This plate closes the bottom of a wheeled UV-C tower's drum, 602.4 mm inside, and carries wheels and electrics. Positions are x, y in mm from its centre.

- Four casters, 235 out at 45°, 135°, 225° and 315°: M6 bolts on a 48 square, one side along the radius. One caster may briefly take 360 N.
- M4 screws from above at (±140, ±108), (±210, ±108), (±112, 152), (−82, 246), (−20, 246), (±50.5, ±20), (±68, −106), (100, −50), (100, 30).
- 120 mm fan at (0, −195), M4 on a 105 square, blowing in to remove 100 W. Ballasts reach x = ±240.
- Pressed M3 standoffs (4.2 hole) at x 18 and 96, y 211 and 259; M5 studs at (−118, 222), (0, 72); 10 mm antenna studs at (±92, 72).
- Pen access at (−63, 122); buzzer above (43, 243).
- Disinfectant splashes. 150 a year.

The plate has to hold four casters and two dozen screws, so I make it from 4 mm stainless 304, laser-cut and then tapped in a jig. Four millimetres gives an M4 thread nearly six turns, so the electrics need no loose nuts under the floor.

The disc fills the drum's bore and is welded there. Fan air enters through four rings of 6 mm slots, broken by four spokes, which also serve as a finger guard. It leaves through two groups of 19 slots, 36 × 5 mm, centred 270 mm out. They start 252 mm from the centre on the x axis, beyond the ballasts; only the outermost few reach up to 6 mm under them. The outlets total about 6,600 mm² against 5,300 mm² at the inlet, so they don't choke the fan.

Four more slots lie under the buzzer, and a 10 mm hole lets a pen through. Stainless bears splashed disinfectant; the welded plate is passivated.

The part in build123d (millimetres):

```python
"""Floor plate."""

import math
from build123d import *

BASE_D = 610
PLATE_T = 4
WALL = 1.5
RIM_GAP = 0.8
SKIRT_R = BASE_D / 2 - WALL - RIM_GAP
SKIRT_IN = SKIRT_R - WALL
CLEAR = {3: 3.4, 4: 4.5, 5: 5.5, 6: 6.6}  # clearance holes
STANDOFF_D = {3: 4.2, 5: 7.1}
VENT_R, VENT_L, VENT_W, VENT_STEP, VENTS = 270, 36, 5, 2.4, 19  # air outlets in the floor
SOUND_AT, SOUND_STEP, SOUND_SLOTS = (43, 243), 10, 4  # like slots under the buzzer
CASTERS, CASTER_R = (45, 135, 225, 315), 235
CASTER_HOLES = 48
BALLAST_X = (-210, -140, 140, 210)
BALLAST_SCREW = 108
FAN_Y = -195
FAN_HOLES = 105
GRILLE_R, GRILLE_W = (25, 34, 43, 52), 6
FILTER_AT = (-51, 246)
FILTER_SCREW = 31
RAIL_Y = 152
RAIL_SCREW = 112
RAIL_X = {"Inlet terminals-1": -84, "Smart switch-1": -63, "Contactor-1": -40.5, "Contactor-2": -13.5, "Ballast terminals-1": 21, "Supply-1": 51, "Receiver-1": 78}
PAIRING_Y, PAIRING_D = -30, 10  # the smart switch's pairing button, pressed with a pen through the floor
ANTENNAS, ANTENNA_D = [(92, 72), (-92, 72)], 10
EARTH_STUDS = [(-118, 222), (0, 72)]
BOARD_AT = (57, 235)
BOARD_HOLES = (78, 48)
DOCK_HOLES = (101, 40)
LOOM_X = (20, 99)
LOOM_Y = (-58, -137)
SADDLE_ON = 48
SIGNAL_X = 100  # the fan's lead and the ballasts' status leads pass the rail's end here
SADDLES = [(s * (LOOM_X[0] + SADDLE_ON), LOOM_Y[0] - SADDLE_ON, 90 + s * 45) for s in (-1, 1)] + [(SIGNAL_X, y, 90) for y in (-50, 30)]
CUT = Mode.SUBTRACT


def grid(w, h, at=(0, 0)):
    return [(at[0] + i * w / 2, at[1] + j * h / 2) for i in (-1, 1) for j in (-1, 1)]


def around(angle, r, z):
    """Upright, with x pointing away from the plate's centre."""
    return Rot(0, 0, angle) * Pos(r, 0, z)


CASTER_BOLTS = [tuple((around(a, CASTER_R, 0) * Pos(x, y)).position)[:2] for a in CASTERS for x, y in grid(CASTER_HOLES, CASTER_HOLES)]
BALLAST_SCREWS = [(x, s * BALLAST_SCREW) for x in BALLAST_X for s in (-1, 1)]
FILTER_SCREWS = [(FILTER_AT[0] + s * FILTER_SCREW, FILTER_AT[1]) for s in (-1, 1)]
RAIL_SCREWS = [(s * RAIL_SCREW, RAIL_Y) for s in (-1, 1)]
FAN_SCREWS = grid(FAN_HOLES, FAN_HOLES, (0, FAN_Y))
DOCK_SCREWS, SADDLE_SCREWS = grid(*DOCK_HOLES), [(x, y) for x, y, heading in SADDLES]
FLOOR_THREADS = BALLAST_SCREWS + FILTER_SCREWS + RAIL_SCREWS + FAN_SCREWS + DOCK_SCREWS + SADDLE_SCREWS  # tapped M4
BOARD_POSTS = grid(*BOARD_HOLES, BOARD_AT)


def holes(points, d):
    with Locations(*points):
        Circle(d / 2, mode=CUT)


def grille(at, radii, width, spoke):
    """Rings of slots between four spokes."""
    for r in radii:
        web = math.degrees((width + spoke) / 2 / r)
        for quarter in (0, 90, 180, 270):
            with BuildLine(mode=Mode.PRIVATE) as centre:
                CenterArc(at, r, quarter + web, 90 - 2 * web)
            SlotArc(centre.edges()[0], width, mode=CUT)


with BuildPart() as part:
    with BuildSketch():
        Circle(SKIRT_IN)
        holes(CASTER_BOLTS, CLEAR[6])
        holes(FLOOR_THREADS, 4)
        holes(BOARD_POSTS, STANDOFF_D[3])
        holes(ANTENNAS, ANTENNA_D + 0.6)
        holes(EARTH_STUDS, 5)
        holes([(RAIL_X["Smart switch-1"], RAIL_Y + PAIRING_Y)], PAIRING_D)
        for side in (0, 180):
            with PolarLocations(VENT_R, VENTS, side - VENT_STEP * (VENTS - 1) / 2, VENT_STEP * VENTS):
                SlotOverall(VENT_L, VENT_W, mode=CUT)
        with Locations(SOUND_AT), GridLocations(SOUND_STEP, 1, SOUND_SLOTS, 1):
            SlotOverall(VENT_L, VENT_W, rotation=90, mode=CUT)
        grille((0, FAN_Y), GRILLE_R, GRILLE_W, 4)  # the fan's finger guard
    extrude(amount=PLATE_T)

result = part.part
```
